- A firm, easily seen seat on a machine's frame for the brackets that lock its floating stone during transport.
- It lies on top of a steel tube 140 mm square, with 10 mm wall and 16 mm corner radii, so the flat is 108 mm wide.
- The tube has four M8 threads through its wall, at ±32 mm both ways from the seat's middle.
- The stone's underside is 185 mm above the tube; the brackets need most of that height.
- Load: eight seats share 6.1 t at 0.5 g sideways, 3.7 kN each.
- Needed: 96 a year, for clean indoor use.

Sideways load has to pass into the tube by friction, so the seat is a flat plate clamped by four M8 screws; for transport, longer ones clamp the bracket with it. At roughly 12 kN each and a friction of 0.15 they hold 7.2 kN, against 3.7 kN asked.

I make it 110 mm square, about the width of the tube's flat, with 10 mm corner radii. It is 12 mm thick. An M8 x 20 screw then reaches 8 mm into the 10 mm wall and does not stick out inside. The stone stays 173 mm above the plate, which leaves the brackets their height.

The plate is cut from S235 and has four 9 mm holes. It is painted red, unlike the black frame, so that nobody overlooks where the locks go.

CAD program (CadQuery, mm):

```python
"""Lock plate."""

import cadquery as cq

CLEARANCE = {3: 3.4, 4: 4.5, 5: 5.5, 6: 6.6, 8: 9, 10: 11, 12: 13.5, 16: 17.5}
LOCK_PLATE = 110
LOCK_T = 12

result = (
    cq.Workplane("XY")
    .rect(LOCK_PLATE, LOCK_PLATE)
    .extrude(LOCK_T)
    .edges("|Z")
    .fillet(10)
    .faces(">Z")
    .workplane(origin=(0, 0, LOCK_T))
    .rarray(64, 64, 2, 2)
    .hole(CLEARANCE[8])
)
```
